Three nested coil springs in a can balance a robot arm. A rod pulls them together by the piece that you are to design, at the springs' rear end.

Datum: the plane on which the outer spring stands, forward positive.

- Springs, outside diameter / wire: 260 / 25 on the datum, 200 / 21 at +8, 148 / 16 at +16. At full pull they press with about 16, 12 and 8 kN. Each must be centred by its bore.
- Can: bore 270.
- Rod: 40 in diameter, its end face on the datum, with an M20 thread in it. It pulls forward with up to 36 kN.
- Rear cap: at the end of the stroke its rim is 10 behind the datum, with a recess inside it, 236 in diameter, whose floor is 48 behind the datum.

The inside is oiled and closed. Six a year.

Everything here is round and on one axis, so the piston is turned, in two chuckings.

Its front is a stair of three steps, each 8 high, which puts every spring on its own plane. The steps measure 208.5, 156.5 and 114.5, which is 0.75 per side less than the spring bores. The springs stay centred, with 5 between neighbours.

The outer spring stands on a flange of 262, which clears the can by 4. The flange is only 8 thick, because the cap's rim comes within 10. Behind it a body of 234 dips into the 236 recess and brings the thickness to 25. It reaches out to almost the outer spring's mean radius, so the thin flange hardly bends.

The rod sits 24 deep in a 40.1 socket, and an M20 screw through a 22 hole draws it in. The screw's head passes on 36 kN over about 330 mm², or 110 MPa before tightening; hence C45. The head still clears the recess's floor by about 3.

CAD program (build123d, mm):

```python
"""Piston."""

import math
from build123d import *

ROD_D = 40
LEAD = 0.8


def cos(degrees):
    return math.cos(math.radians(degrees))


def sin(degrees):
    return math.sin(math.radians(degrees))


WAYS = {"+X": ((1, 0, 0), (0, 1, 0)), "-X": ((-1, 0, 0), (0, -1, 0)), "+Y": ((0, 1, 0), (1, 0, 0)), "-Y": ((0, -1, 0), (1, 0, 0)), "+Z": ((0, 0, 1), (1, 0, 0)), "-Z": ((0, 0, -1), (1, 0, 0))}


def facing(way, origin=(0, 0, 0)):
    """The place at origin whose z points along way: an axis' name or a vector."""
    return (Plane(origin, WAYS[way][1], WAYS[way][0]) if isinstance(way, str) else Plane(origin, z_dir=way)).location


def spot(place, *point):
    return tuple((place * Pos(*point)).position)


def heading(place, way=(0, 0, 1)):
    return tuple(Vector(spot(place, *way)) - place.position)


def closed(corners):
    """A face through corners (start, middle or None, end): an arc at each, a line to the next."""
    edges = []
    for (a, middle, b), (c, _, _) in zip(corners, corners[1:] + corners[:1]):
        edges += [Edge.make_three_point_arc(a, middle, b)] if middle is not None else []
        edges += [Edge.make_line(b, c)] if (c - b).length > 1e-6 else []
    face = Face(Wire(edges))
    return face if face.normal_at().Z > 0 else -face


def outline(points):
    """A face through corners (u, v) or (u, v, radius)."""
    at, corners = [Vector(*p[:2]) for p in points], []
    for before, p, after, given in zip(at[-1:] + at, at, at[1:] + at[:1], points):
        a, b, r = (before - p).normalized(), (after - p).normalized(), sum(given[2:])
        half = a.get_angle(b) / 2
        back = r * cos(half) / sin(half)
        corners.append((p + a * back, p + (a + b).normalized() * (r / sin(half) - r) if r else None, p + b * back))
    return closed(corners)


def turned(profile, centre=(0, 0, 0), way="+Z", mode=Mode.ADD):
    """Revolves a half section (radius, height)."""
    place = facing(way, centre)
    revolve(place * (Plane.XZ * outline(profile)), axis=Axis(centre, heading(place)), mode=mode)


PISTON_T = 25
COILS = {"Outer": (25, 260, 4.5, "right"), "Middle": (21, 200, 6.5, "left"), "Inner": (16, 148, 9, "right")}
STEP_H = 8
STEP_PLAY = 0.75
PISTON_STEPS = [(outer / 2 - wire - STEP_PLAY, k * STEP_H) for k, (wire, outer, *_) in enumerate(COILS.values())]
PISTON_TOP = len(COILS) * STEP_H
PISTON = [(11, -PISTON_T), (116, -PISTON_T), (117, 1 - PISTON_T), (117, -8), (130, -8), (131, -7), (131, 0), *(p for r, z in PISTON_STEPS for p in ((r, z), (r, z + STEP_H - 1), (r - 1, z + STEP_H)))]
PISTON += [(ROD_D / 2 + 0.05 + LEAD, PISTON_TOP), (ROD_D / 2 + 0.05, PISTON_TOP - LEAD), (ROD_D / 2 + 0.05, 0), (11, 0)]
profile = PISTON

with BuildPart() as part:
    turned(profile)

result = part.part
```
